Cable lugs in an open transfer switch are live at 240 V. A removable guard is needed in front of each pair.

- The lugs stand between three insulating barriers, each 3 mm thick, 30 mm apart; the outer faces are 63 mm apart. The barriers' front edges are 10 mm before the lugs.
- Each outer barrier has a groove in its outer face: 3.2 mm wide, 1 mm deep, 24.4 mm long, centred 17.5 mm behind the edge.
- Along the barrier, each lug's M16 screw is centred 3 mm from the groove's middle. A meter probe of 4 mm must reach the screw's head with the guard on.
- It goes on and comes off by hand without tools, with a pull of no more than 50 N.
- An electrician should see the terminals through it.
- 9,000 a year.

Seeing the lugs calls for a clear material, and snapping on and off for a tough one: flame-retardant polycarbonate, injection-moulded.

A 2 mm plate, 24 mm long, rests on the barriers' edges. Two legs, 1.6 mm thick, reach 19 mm down the outer faces and catch in the grooves with 0.8 mm barbs. To release, a leg bends 0.8 mm over about 17 mm. An even 1.6 mm would take some 9.5 N (3EIy/L³), but the leg thins to 1.1 mm at its root and is drafted toward its ends, which leaves some 4.5 N. A 45° back slope and dry polycarbonate's friction of about 0.5 would treble that, to 27 N of pull for both legs if the plate stayed flat. But 27 N on the grip bows the plate and would swing each barb, if free, some 3 mm inward, more than the 0.8 mm that it must come out. A straight pull would jam the barbs, and the limit of 50 N would be missed.

The back slope therefore lies at 25° to the leg and is 1.7 mm long. At 15 N of pull the bow would swing a barb 1.7 mm inward, so leg and plate must give 2.5 mm in all. Together they give 0.42 mm per newton, which takes 6 N at each barb. Slope and friction turn that into 2 × 6 × tan(25° + 27°), or about 15 N of pull, and the barbs slide out. The front slope keeps 1.3 mm of the barb; pressed over its legs, the shield goes on with less than 20 N.

Ribs on the underside stand 0.1 mm inside the outer barriers and 0.2 mm either side of the middle one. They stop an outer barrier from bending away from its barb.

A 5 mm hole over each screw passes the probe but no finger. It meets the 16 mm head off centre. The grip is an upright fin, 10 mm high, with a bead along its top.

CAD program (CadQuery, mm):

```python
"""Lug shield. Snaps over the barriers in front of a pair of lugs, with a rib against each barrier's inner faces; a meter's probe reaches each screw.
The barbs are ramped both ways, at the back by 25° to the leg, so that a pull of 15 N on the grip takes it off; 45° would jam."""

import cadquery as cq

POLES, POLE_PITCH, BARRIER = 2, 30, 3
STACK = POLES * POLE_PITCH + BARRIER
DRAFT, ROOT_R = 0.6, 0.6  # degrees; the radius of the mouldings' inside corners
PLAY = 0.1
SHIELD_L, SHIELD_T, SHIELD_LEG, SHIELD_LEG_T, SHIELD_BARB, PROBE_HOLE = 24, 2, 19, 1.6, (3, 0.8), 5  # the barb: length and height
SHIELD_RAMP = 1.7  # length of the barb's back ramp, 25° to the leg
SHIELD_RIB, SHIELD_GRIP = (1.2, 8), (10, 3)  # thick, high; the grip's height and bead
SIDE_PLAY = 0.2

(long, high), (rib, rib_high), inner = SHIELD_BARB, SHIELD_RIB, STACK / 2
outer, catch = inner + SHIELD_LEG_T, long - SHIELD_LEG
leg = [(outer, SHIELD_T), (outer, -SHIELD_LEG), (inner + 2 * PLAY, -SHIELD_LEG), (inner - high, catch - SHIELD_RAMP), (inner, catch),
       (inner, -2 * SHIELD_T), (inner + ROOT_R, 0)]
for x, away in ((inner - BARRIER - PLAY, -1), (BARRIER / 2 + SIDE_PLAY, 1)):
    back = x + away * (ROOT_R + rib)
    leg += [(back, 0), (back, -rib_high), (x, -rib_high), (x, -2 * SHIELD_T), (x + away * ROOT_R, 0)][::away]

grip_x, grip_top = SHIELD_LEG_T / 2, SHIELD_T + SHIELD_GRIP[0]
grip = [(grip_x, SHIELD_T), (grip_x, grip_top), (-grip_x, grip_top), (-grip_x, SHIELD_T)]
points = [*[(-x, y) for x, y in leg], *leg[::-1], *grip]

section = (
    cq.Sketch()
    .polygon([*points, points[0]])
    # the plate's outer corners
    .vertices(">XY or >(-1,1,0)")
    .fillet(SHIELD_T)
    .reset()
    # the roots of the legs, the ribs and the grip
    .vertices(cq.selectors.BoxSelector((-inner - 1, -1, -1), (inner + 1, SHIELD_T + 0.1, 1)))
    .fillet(ROOT_R)
    .reset()
    # the grip's bead
    .push([(0, grip_top)])
    .circle(SHIELD_GRIP[1] / 2)
    .reset()
    .clean()
)

shield = (
    cq.Workplane("XY")
    .placeSketch(section)
    .extrude(SHIELD_L / 2, taper=DRAFT)
    .mirror("XY", union=True)
)

result = (
    shield.copyWorkplane(cq.Workplane("XZ"))
    .rarray(POLE_PITCH, 1, POLES, 1)
    .circle(PROBE_HOLE / 2)
    .extrude(1.5 * SHIELD_T, both=True, combine="cut")
)
```
